A boat trailer's tail lamps sit outboard of its side rails, behind the wheels. This part carries one lamp.

- Datum: the rail's flat outer face, 76.2 mm high, at mid-height. The lamp's centre is 70 mm outboard, level with the datum.
- The lamp faces aft. Its flat back is 86 mm wide and 76 mm high, with two M6 studs side by side, 50.8 mm apart and 16 mm long. On the left lamp a 3 mm plate lies under the back.
- The lamp's leads leave at its centre in a 9 mm sheath, 7 mm long. They come from a 10 mm hole in the rail's face at the datum and must be shielded on the way.
- The lamp weighs about 0.2 kg and shakes with the trailer.
- The part is dipped in fresh and salt water, and must drain.
- The same part serves left and right. 2,000 a year.

The leads need a covered path from rail to lamp, so the arm is a tube: 25.4 × 50.8 × 2.5 mm in S355, sawn to 140 mm, drilled, welded to the rail and hot-dip galvanised with it. It reaches 70 mm past the lamp's centre, and its open outer end lets water out.

The studs are 16 mm long and cannot cross a 25.4 mm tube, so they clamp the rear wall alone, through two 6.6 mm holes. Two 20 mm holes in the front wall, opposite the studs, let a socket reach the M6 nuts inside; grommets can line them afterwards. A 10 mm hole midway between the studs takes the lead sheath.

All holes are symmetrical about the lamp's centre, so one part turned over serves the other side.

The model, in CadQuery:

```python
"""Lamp arm. Origin at the lamp's centre, y outward."""

import cadquery as cq

SIDES = (-1, 1)
HALF_INCH = 25.4 / 2
CLEAR = {6: 6.6, 8: 9, 10: 11, HALF_INCH: 13.5}  # clearance holes, ISO 273
RAIL = (38.1, 76.2, 2.5, 5)
CROSS = (25.4, 50.8, 2.5, 5)
RAIL_Y = 668
OUTER = RAIL_Y + RAIL[0] / 2
LEAD_HOLE = 10
LAMP_Y, ARM_L, LAMP_STUDS, GROMMET_HOLE = 757, 140, 50.8, 20  # tail lamp studs 2 in apart


def tube(w, h, wall, r, start, length):
    """A tube along y, from y = start."""
    section = cq.Workplane("XZ", origin=(0, start, 0))
    outside = section.rect(w, h).extrude(-length).edges("|Y").fillet(r)
    inside = section.rect(w - 2 * wall, h - 2 * wall).extrude(-length).edges("|Y").fillet(r - wall)
    return outside.cut(inside)


x, wall = CROSS[0] / 2, CROSS[2]
studs = [(side * LAMP_STUDS / 2, 0) for side in SIDES]

grommet_holes = cq.Workplane("YZ", origin=(-x, 0, 0)).pushPoints(studs).circle(GROMMET_HOLE / 2).extrude(wall)
stud_holes = cq.Workplane("YZ", origin=(x, 0, 0)).pushPoints(studs).circle(CLEAR[6] / 2).extrude(-wall)
lead_hole = cq.Workplane("YZ", origin=(x, 0, 0)).circle(LEAD_HOLE / 2).extrude(-wall)

arm = (
    tube(*CROSS, start=OUTER - LAMP_Y, length=ARM_L)
    .cut(grommet_holes)
    .cut(stud_holes)
    .cut(lead_hole)
)

result = arm
```
